- Joins a servo, which rolls the hand of a small leader arm, to the fork behind it.
- Datum: centre of the servo's back face, 34 mm along x and 20 mm along y.
- Servo holes: 1.6 mm pilots, 8 deep, at x ±15, y ±8.
- The servo's two sockets open on this face at x 2.5, y ±8.1, in wells that are open at the case's long sides too. Their rims lie 4 mm below the face; their plugs, 10 × 4 mm and 6.5 mm long, must come out with everything in place.
- Fork: a flat web, 35 × 22 mm, parallel to the servo's back, with a central 5.4 mm hole and four 2.4 mm holes at x ±8, y ±3. There is 2 mm under its screw heads; its screws are 6 mm long.
- Two cheeks run back from the web at x ±14.5 to ±17.5, so a driver gets in only between them.
- Load: 5 N sideways at the hand, 101 mm in front of the servo's back.
- Room: 40 × 24 mm across.
- 300 needed a year.

The servo's screws lie at x ±15, right under the fork's cheeks, so they have to be tightened before the fork is there. That makes this a separate plate: screwed to the servo first, then to the fork from behind.

It is 36 × 22 mm and 5 mm thick. The servo's screw heads sink 2.4 mm, so the web lies flat over them, with 2.6 mm left beneath. The fork's screws reach 4 mm into 1.7 mm pilots. A 5 mm pin centres the web.

Two notches 11 mm wide let the plugs out sideways and leave a neck 11.2 mm across. The web covers the notches from behind, but from a socket's rim to the web there are 4 + 5 = 9 mm: a 6.5 mm plug comes clear of its socket with 2.5 mm left for its wires to bend. If the plate carried the load alone, 5 N × 101 mm over the 32 mm³ left beside two screw holes would give 16 MPa; the web behind it shares that.

Everything rises from one flat face, so it prints in PLA without support, with the servo's side on the bed.

The model, in FreeCAD:

```python
"""Roll plate. Lies on the back of the roll servo, with x along the case."""

import FreeCAD as App
import Part
from FreeCAD import Vector

SERVO_L = 34
SERVO_W = 20
SERVO_NOSE = 9.5
SERVO_TAIL = SERVO_L - SERVO_NOSE
SERVO_MID = SERVO_TAIL - SERVO_L / 2
CASE_HOLES_L = 30
CASE_HOLES_W = 16
SOCKET_L = 10
SOCKET_W = 3.8
SOCKET_X = 10
PLUG_WAY_L, PLUG_WAY_W = SOCKET_L + 1, SOCKET_W + 0.6  # room to draw a plug out
CLEAR_D = 2.4
BORE_D = 4.2
PRINTED_PILOT_D = 1.7
THICK_SEAT = 2.6
LEAD_IN = 0.5
WRIST_H = 22
PLATE_T, PLATE_HALF = 5, 18
SPIGOT_D = 5
SPIGOT_H = 2
JOIN_L = 16
JOIN_W = 6

plate = Part.makeBox(2 * PLATE_HALF, WRIST_H, PLATE_T, Vector(-PLATE_HALF, -WRIST_H / 2, 0))
plate = plate.fuse(Part.makeCylinder(SPIGOT_D / 2, SPIGOT_H, Vector(0, 0, PLATE_T))).removeSplitter()

cuts = []
# Ways out for the plugs and leads of both sockets
way_w = WRIST_H - SERVO_W + 2 * PLUG_WAY_W
for s in (-1, 1):
    corner = Vector(SOCKET_X - SERVO_MID - PLUG_WAY_L / 2, s * WRIST_H / 2 - way_w / 2, 0)
    way = Part.makeBox(PLUG_WAY_L, way_w, PLATE_T, corner)
    upright = [e for e in way.Edges if abs(e.Vertexes[0].Z - e.Vertexes[1].Z) > PLATE_T / 2]
    cuts.append(way.makeFillet(1, upright))

for sx in (-1, 1):
    for sy in (-1, 1):
        x, y = sx * CASE_HOLES_L / 2, sy * CASE_HOLES_W / 2
        cuts.append(Part.makeCylinder(CLEAR_D / 2, PLATE_T, Vector(x, y, 0)))
        cuts.append(Part.makeCylinder(BORE_D / 2, PLATE_T - THICK_SEAT, Vector(x, y, THICK_SEAT)))
        x, y = sx * JOIN_L / 2, sy * JOIN_W / 2
        cuts.append(Part.makeCylinder(PRINTED_PILOT_D / 2, PLATE_T, Vector(x, y, 0)))
plate = plate.cut(cuts).removeSplitter()

spigot_rim = [e for e in plate.Edges if abs(e.CenterOfMass.z - PLATE_T - SPIGOT_H) < 0.01]
plate = plate.makeChamfer(LEAD_IN, spigot_rim)

result = plate
Part.show(result)
```
